A cart rolls on plain wheels across a vehicle's deck and is steered by four rollers, two on each side of a central bar. Design that bar.

Datum is the deck's top at its centre; the deck reaches 800 mm to each side. The rollers are 52 mm in diameter, with axes 46.5 mm either side of the centre line and 1,280 mm apart along it. Their treads lie between 40 and 64 mm above the deck, and their carrier passes over at 65 mm. Each should have 0.5 mm of play.

M8 threads are available on the centre line every 365 mm, from −730 to +730. A similar bar starts 830 mm from the centre on a neighbouring track, up to 0.25 mm out of line, and the rollers must run on from one to the other.

In a buffer strike two rollers press sideways with 5.8 kN each. Dry hall; 20 a year.

The rollers set the width: 2 × (46.5 − 26 − 0.5) = 40 mm. A 40 × 60 mm rectangular S235 tube with 4 mm walls has that width as bought, reaches well up the treads and leaves 5 mm under the carrier. Solid bar would weigh over three times as much. Such tube is sold to ±0.5 mm across, which makes the play 0.25 to 0.75 mm a side; a length that measures over 40.5 mm where the rollers run is not used.

It is sawn to 1,540 mm. Both sides are ground to a 4° taper over the last 30 mm, which gives 2.1 mm of lead-in, far more than the misalignment. The running faces stay bare and oiled, as paint would be rolled off.

Three M8 screws, at the middle and 730 mm either side, clamp the lower wall. They go in through 16 mm holes in the top, so no head is in the rollers' way.

A roller 90 mm from an end screw bends the bar sideways with about 460 N m, or 51 MPa. The same blow tips the bar about the edge of its flat foot, 14 mm from the screw, and pulls about 18 kN on that screw; the screw and the 4 mm wall under its head have to be tested.

The model, in build123d:

```python
"""Guide bar. z = 0 is the middle of its height, 30 above the deck's top."""

from functools import cache
from math import radians, tan
from build123d import *

CLEAR = {3: 3.4, 4: 4.5, 5: 5.5, 6: 6.6, 8: 9, 10: 11, 12: 13.5, 16: 17.5}
STAND_PITCH = 365
SIDE_WALL = 4
RAIL_SCREW_X = [STAND_PITCH * k for k in range(-2, 3)]
GUIDE_BAR_L, GUIDE_BAR_W, GUIDE_BAR_H, ACCESS_HOLE = 1540, 40, 60, 16
BAR_TAPER = 30
LEAD_IN_ANGLE = 4
X, Y, Z = Vector(1, 0, 0), Vector(0, 1, 0), Vector(0, 0, 1)
CUT = Mode.SUBTRACT
PLANES = {"x": (Plane.YZ, X), "y": (Plane.XZ, Y), "z": (Plane.XY, Z)}


def outline(points, radii=None):
    """A polygon; radii: {corner: radius}."""
    with BuildSketch() as sketch:
        Polygon(*points, align=None)
        for corner, radius in (radii or {}).items():
            fillet(sketch.vertices().sort_by_distance(corner)[0], radius)
    return sketch.sketch


def oblong(w, h, r=0, *centres):
    with BuildSketch() as sketch:
        with Locations(*(centres or [(0, 0)])):
            RectangleRounded(w, h, r) if r else Rectangle(w, h)
    return sketch.sketch


def discs(d, *centres):
    with BuildSketch() as sketch:
        with Locations(*(centres or [(0, 0)])):
            Circle(d / 2)
    return sketch.sketch


def prism(sketch, axis, start, end, mode=Mode.ADD, on=Location()):
    """Extrudes a sketch along an axis; it is drawn in (y, z), (x, z) or (x, y)."""
    plane, way = PLANES[axis]
    extrude(on * Pos(way * start) * plane.location * sketch, end - start, dir=turned(on, way), mode=mode)


def turned(frame, way):
    return (frame * Pos(way)).position - frame.position


def span(half):
    return -half, half


def holes(d, axis, start, end, *centres, on=Location()):
    prism(discs(d, *centres), axis, start, end, CUT, on)


def lead_ins(length, run, axis, edge, across):
    """Tapers both ends of a bar that lies along x, on the face at this y (axis z) or z (axis y)."""
    drop, out = run * tan(radians(LEAD_IN_ANGLE)), -1 if edge < 0 else 1
    for s in (-1, 1):
        prism(outline([(s * (length / 2 - run), edge), (s * length / 2, edge), (s * length / 2, edge - out * drop)]), axis, *across, CUT)


def tube(w, h, wall, axis, start, end):
    prism(oblong(w, h, 1.5 * wall), axis, start, end)
    prism(oblong(w - 2 * wall, h - 2 * wall, 0.5 * wall), axis, start, end, CUT)


def bar_screws(rail_screws):
    """A guide bar is screwed down at every other support, counted from both ends."""
    return sorted({*rail_screws[:3:2], *rail_screws[-3::2]})


def guide_bar(length, screws):
    with BuildPart() as part:
        tube(GUIDE_BAR_W, GUIDE_BAR_H, SIDE_WALL, "x", *span(length / 2))
        holes(CLEAR[8], "z", -GUIDE_BAR_H, 0, *[(x, 0) for x in screws])
        holes(ACCESS_HOLE, "z", 0, GUIDE_BAR_H, *[(x, 0) for x in screws])
        for edge in span(GUIDE_BAR_W / 2):
            lead_ins(length, BAR_TAPER, "z", edge, span(GUIDE_BAR_H))
    return part.part


@cache
def make_guide_bar():
    return guide_bar(GUIDE_BAR_L, bar_screws(RAIL_SCREW_X))


result = make_guide_bar()
```
